- Rocking beam of a vehicle's rear suspension, 400 a year. Origin: its pivot axis; forward and up, in mm.
- Pivot: a steel boss, 50 outside diameter, welded in.
- Caster: its swivel axis is 100 behind the pivot's and 12.5 outboard of the spring's, and its wheels trail by 32. It hangs from a welded pad, 110 square, whose top is 32 up.
- Spring: 235 forward it pushes up with as much as 2.6 kN, on a seat held by one M6 screw from below. The seat's face is 25.5 up.
- Two rubber buffers, 20 diameter and 15 high, M6 studs 12 long, point upward: 235 forward with base 62.5 up, and 80 behind with base 66 up. They meet flat steel stops 88 up. If overrun, steel must meet steel before the rubber is crushed.
- The beam swings 2.5 degrees nose up and 4.8 nose down.
- 130 forward, a sensor's plug reaches 1 above the axis.
- Caster wheels sweep behind the pivot, up to 15 below the axis.

Spring and caster stand almost in one plane, so a single upright plate does the work: 15 mm S355, laser-cut. Above the boss it is 52 mm deep. There the spring's 2.6 kN at 235 mm makes 611 N m, or 90 MPa without counting the boss. When the caster swivels outward, its 6.1 kN acts 44.5 mm beside the plate and twists it with 272 N m. Just ahead of the pad, where the plate is 45 mm deep, that makes about 100 MPa of shear, half of what S355 yields at.

The boss can't sit in a closed eye, because the caster's wheels pass below. It is welded into a saddle that wraps 210 degrees round it and is open underneath. Forward of it the lower edge climbs to 25.5 up, which clears the plug even with the nose down.

The 15 mm edge has room for M6 threads, so spring seat and buffers screw straight into it. At the nose two blind holes come from above and below and stop 3 mm apart. The buffers stand in notches, whose shoulders touch the stop after about 2 mm of squeeze.

CAD program (CadQuery, mm):

```python
"""Lever plate. Reaches from the rear caster over the sensor's plug to the spring. Its boss is welded into a saddle, which is open below for the caster's sweep.
Drawn where it stands in the vehicle: y runs rearward, z up from the floor, and the pivot's axis is at y 355, z 115."""

import math
import cadquery as cq

PAD = 12
PIVOT_Y = -250
ROCKER_T = 15
ROCKER_TOP = 193
LEVER_AT = (355, 115)
LEVER_KNEE = 260
LEVER_NOSE_TOP = 190
SADDLE_R = 40
SADDLE_WRAP = 210
SPRING_Y = 120
SPRING_FITTED = 74.5
SEAT_T = 4
SEAT_TAP = 12
SEAT_LAND = 44
ROCKER_TAIL_TOP = 58
LEVER_NOSE_LOW = ROCKER_TAIL_TOP + SPRING_FITTED + 2 * SEAT_T
BOSS_D = 50
BUFFER_D = 20
BUFFER_H = 15
BUFFER_STUD = 12
BUFFER_ARM = 185
LEVER_BUFFER_ZS = (177.5, 181)
CASTER_YS = (-430, 455)
CASTER_H = 135
CASTER_PLATE = 110

BUFFER_YS = (PIVOT_Y - BUFFER_ARM, PIVOT_Y + BUFFER_ARM)
LUG_YS = (BUFFER_YS[0], -BUFFER_YS[0])
LEVER_BUFFERS = list(zip((SPRING_Y, LUG_YS[1]), LEVER_BUFFER_ZS))


def buffer_notches(buffers):
    """The buffers stand in notches: after about 2 mm of squeeze, steel meets steel."""
    return (
        cq.Workplane("YZ")
        .pushPoints(buffers)
        .rect(BUFFER_D + 6, BUFFER_H, centered=(True, False))
        .extrude(ROCKER_T, both=True)
    )


def edge_taps(buffers, seat_z, way):
    """The blind M6 holes in the plate's edge, each as (y, z, way along z, depth of thread)."""
    return [*[(y, z, -1, BUFFER_STUD + 2) for y, z in buffers], (SPRING_Y, seat_z, way, SEAT_TAP)]


LEVER_TAPS = edge_taps(LEVER_BUFFERS, LEVER_NOSE_LOW, 1)

nose, tail, seat = SPRING_Y - SEAT_LAND / 2, CASTER_YS[1] + CASTER_PLATE / 2, CASTER_H + PAD
under = math.radians(SADDLE_WRAP - 180) / 2
fore, aft = ((LEVER_AT[0] + k * SADDLE_R * math.cos(under), LEVER_AT[1] - SADDLE_R * math.sin(under)) for k in (-1, 1))

plate = (
    cq.Workplane("YZ")
    .polyline([
        (nose, LEVER_NOSE_LOW), (LEVER_KNEE, LEVER_NOSE_LOW), fore, LEVER_AT, aft,
        (tail - CASTER_PLATE - 4, seat), (tail - 6, seat), (tail - 6, seat + 14),
        (CASTER_YS[1], ROCKER_TOP), (nose, LEVER_NOSE_TOP),
    ])
    .close()
    .extrude(ROCKER_T / 2, both=True)
)
boss = cq.Workplane("YZ").moveTo(*LEVER_AT).circle(BOSS_D / 2 + 0.15).extrude(ROCKER_T, both=True)
plate = plate.cut(boss).cut(buffer_notches(LEVER_BUFFERS))
for y, z, way, deep in LEVER_TAPS:
    edge = cq.Workplane("XY", origin=(0, y, z))
    plate = plate.cut(edge.circle(5 / 2).extrude(way * (deep + 4)))
    plate = plate.cut(edge.circle(6 / 2).extrude(way * deep))

result = plate
```
